The top frame of a robot's sensor tower is a rectangle, and this piece is one of its long sides. Two cross bars of 20 × 20 mm section join it at right angles, 94 mm either side of its middle; their ends are tapped M5, 16 mm deep. Tower legs bolt up from below at the same two places. A sensor plate is screwed on top at ±70 mm. A hand may push the long side outward or inward with 250 N anywhere along it. It stands in rain and salt air, in full view, and the sensor plate needs a flat top with nothing standing above it. The yearly need is 20.

With legs below, a plate above and cross bars at the side, three faces need fixings. Slotted 20 × 20 profile in 6063-T6 gives the top and bottom ones without drilling. I saw it to 208 mm, so it ends flush with the outer sides of the cross bars.

The cross bars are held by M5 screws straight through this bar into their tapped ends. That keeps the corner as low as the bar itself. Each hole is 5.5 mm with a 9 mm counterbore, 6.25 mm deep, which is the depth of the slot. The screw head therefore bears on the solid slot floor and not on the thin lips, and it doesn't stand out.

A 250 N push midway between the legs gives 11.8 N m and about 17 MPa. Black anodising protects it outdoors.

The part in OpenSCAD (millimetres):

```openscad
// Crown side bar. z runs along it from its middle; the outer side, where the screws enter, faces +x, and top and bottom, which are alike, face +y and -y.

$fn = 96;

CLEAR = 5.5;  // clearance hole of an M5 screw
BAR = 20;
SLOT = 6.2;
LIP = 1.6;
SLOT_DEEP = 6.25;
SLOT_WIDE = 11;
SLOT_FLOOR = 5.3;
CORE = 4.2;
BAR_EDGE = 1.5;
TOWER_X = 94;
HEAD = 9;  // counterbore for the screw head
eps = 0.01;

// One slot, open towards -y, with its mouth at y = 0.
module slot() {
    knee = SLOT_DEEP - (SLOT_WIDE - SLOT_FLOOR) / 2;
    polygon([
        [-SLOT / 2, -eps], [SLOT / 2, -eps],
        [SLOT / 2, LIP], [SLOT_WIDE / 2, LIP],
        [SLOT_WIDE / 2, knee], [SLOT_FLOOR / 2, SLOT_DEEP],
        [-SLOT_FLOOR / 2, SLOT_DEEP], [-SLOT_WIDE / 2, knee],
        [-SLOT_WIDE / 2, LIP], [-SLOT / 2, LIP]
    ]);
}

// A 20 x 20 profile, centred on its length.
module profile(length) {
    linear_extrude(height = length, center = true)
        difference() {
            offset(r = BAR_EDGE) offset(delta = -BAR_EDGE)
                square(BAR, center = true);
            for (a = [0, 90, 180, 270])
                rotate(a) translate([0, -BAR / 2]) slot();
            circle(d = CORE);
        }
}

// Screw hole through the bar, entered from z = 0 downwards.
module counterbore_hole() {
    translate([0, 0, -BAR - eps])
        cylinder(d = CLEAR, h = BAR + 2 * eps);
    translate([0, 0, -SLOT_DEEP])
        cylinder(d = HEAD, h = SLOT_DEEP + eps);
}

difference() {
    profile(2 * TOWER_X + BAR);
    for (s = [-1, 1])
        translate([BAR / 2, 0, s * TOWER_X])
            rotate([0, 90, 0])
                counterbore_hole();
}
```
